This plate is the backbone of a small quadcopter: it closes the clamp over four arms and carries the electronics. We need 300 a year.

Datum: centre of the craft, x across, y toward the tail, in mm.
- Four arms, 5.72 thick, lie beneath. M3 screws come up through them at (±21.84, ±20.21) and (±9.69, ±11.07) and must find a thread here.
- Four more M3 screws at (±15.25, ±15.25) do the same, then run on up to hold the controllers.
- Threads may stand 2 proud on top.
- Six M3 posts stand on top at (±12.2, ±30) and (±12.2, 73), screwed from below.
- A video transmitter sits 3 above the plate on M2 screws at (±10, 45) and (±10, 65). They come from below and must stay put while its nuts go on.

Each rotor lifts 14 N. At the arm's root that becomes 122 N up at the outer screw and 108 N down at the inner one. Use is outdoors and dry, and mass matters.

The plate needs twelve strong M3 threads in thin sheet. I take 6061-T6, which is soft enough to clinch steel nuts into, in 2.28 mm stock. The outline is laser-cut. The twelve 4.2 mm nut holes are drilled, since a clinched nut needs a true hole. The screws pull from below and draw each nut's flange onto the plate.

The outline follows the loads. Four lobes surround the outer screws with at least 2.8 mm of metal beyond the nut holes. Between them the plate narrows to 38 mm, and a strip 32 mm wide runs back to the last posts.

The transmitter's holes are tapped M2. With 5.7 turns in the plate, the screws stand like studs while the nuts are fitted. Vents and two slots take out metal between the fixings. They leave 2.3 mm beside the M2 holes and more beside the posts. Anodising protects the plate outdoors.

The model, in FreeCAD:

```python
"""Main plate."""

import FreeCAD as App
import Part
from FreeCAD import Vector
import math

MOTOR_X, MOTOR_Y = 116, 91
PLATE_T = 2.28
M3_HOLE = 3.2
CLINCH_HOLE = 4.2
HALF_W = 15.5
STANDOFF_X = 12.2
MIDDLE_Y, TAIL_Y = 30, 73  # standoffs in front of and behind the stack
OUTER_BOLT = 117.8
INNER_BOLT = 133
STACK = 30.5  # 30.5 x 30.5 stack pattern, M3
ARM_ANGLE = math.degrees(math.atan2(MOTOR_Y - STACK / 2, MOTOR_X - STACK / 2))  # each arm points at its stack screw
VTX_PITCH, VTX_Y = 20, 55  # 20 x 20 pattern, M2
MAIN_SIDE = [(HALF_W, -34.5, 3.5), (HALF_W + 1, -27, 3), (31.5, -22.5, 5.8), (19, -6, 10), (19, 6, 10), (31.5, 22.5, 5.8), (HALF_W + 0.5, 28, 4), (HALF_W + 0.5, 77, 3.8)]
CORNERS = [(1, -1), (-1, -1), (-1, 1), (1, 1)]
ARMS = [
    App.Placement(
        Vector(side * MOTOR_X, end * MOTOR_Y, 0),
        App.Rotation(Vector(0, 0, 1), end * (ARM_ANGLE if side > 0 else 180 - ARM_ANGLE)),
    )
    for side, end in CORNERS
]


def spot(place, x=0, y=0):
    point = place.multVec(Vector(x, y, 0))
    return point.x, point.y


def square(pitch, y=0):
    return [(side * pitch / 2, y + end * pitch / 2) for side, end in CORNERS]


def pair(x, y):
    return [(-x, y), (x, y)]


OUTER_BOLTS = [spot(arm, -OUTER_BOLT) for arm in ARMS]
INNER_BOLTS = [spot(arm, -INNER_BOLT) for arm in ARMS]
STACK_BOLTS = square(STACK)
VTX_BOLTS = square(VTX_PITCH, VTX_Y)
MIDDLE_POSTS, TAIL_POSTS = pair(STANDOFF_X, -MIDDLE_Y) + pair(STANDOFF_X, MIDDLE_Y), pair(STANDOFF_X, TAIL_Y)
POSTS = MIDDLE_POSTS + TAIL_POSTS


def prism(edges):
    return Part.Face(Part.Wire(edges)).extrude(Vector(0, 0, PLATE_T))


def outline(corners):
    """A polygon through (x, y, radius) corners."""
    points = [Vector(x, y, 0) for x, y, _ in corners]
    arcs = []
    for i, (_, _, radius) in enumerate(corners):
        corner = points[i]
        back = (points[i - 1] - corner).normalize()
        ahead = (points[(i + 1) % len(points)] - corner).normalize()
        half_angle = back.getAngle(ahead) / 2
        inward = (back + ahead).normalize()
        trim = radius / math.tan(half_angle)
        middle = corner + inward * (radius / math.sin(half_angle) - radius)
        arcs.append((corner + back * trim, middle, corner + ahead * trim))
    edges = []
    for i, arc in enumerate(arcs):
        edges.append(Part.LineSegment(arcs[i - 1][2], arc[0]).toShape())
        edges.append(Part.Arc(*arc).toShape())
    return prism(edges)


def both_sides(half):
    """Corners at x >= 0, and their mirror images."""
    return half + [(-x, *rest) for x, *rest in reversed(half) if x]


def rounded_rectangle(y, width, length, radius):
    w, h = width / 2, length / 2
    return outline([(-w, y - h, radius), (w, y - h, radius), (w, y + h, radius), (-w, y + h, radius)])


def slot(x, y, length, width):
    """A slot along Y, centred on (x, y)."""
    r = width / 2
    low, high = y - length / 2 + r, y + length / 2 - r
    a, b = Vector(x - r, low, 0), Vector(x + r, low, 0)
    c, d = Vector(x + r, high, 0), Vector(x - r, high, 0)
    return prism([
        Part.Arc(a, Vector(x, low - r, 0), b).toShape(),
        Part.LineSegment(b, c).toShape(),
        Part.Arc(c, Vector(x, high + r, 0), d).toShape(),
        Part.LineSegment(d, a).toShape(),
    ])


MAIN_HOLES = {CLINCH_HOLE: OUTER_BOLTS + INNER_BOLTS + STACK_BOLTS, M3_HOLE: POSTS, 2: VTX_BOLTS}  # the last are tapped M2
CENTRE_VENT = [(0, -10, 2), (10, 0, 2), (0, 10, 2), (-10, 0, 2)]


def make_main_plate():
    plate = outline(both_sides(MAIN_SIDE))
    cuts = []
    for d, places in MAIN_HOLES.items():
        for x, y in places:
            cuts.append(Part.makeCylinder(d / 2, PLATE_T, Vector(x, y, 0)))
    cuts.append(outline(CENTRE_VENT))
    for y, width, length in ((-25, 15, 12), (30, 15, 22), (VTX_Y, 14, 22), (73, 14, 3)):  # vents
        cuts.append(rounded_rectangle(y, width, length, min(3, length / 2 - 0.1)))
    for x, y in pair(11.3, VTX_Y):
        cuts.append(slot(x, y, 13, 4))
    return plate.cut(cuts)


result = make_main_plate()
Part.show(result)
```
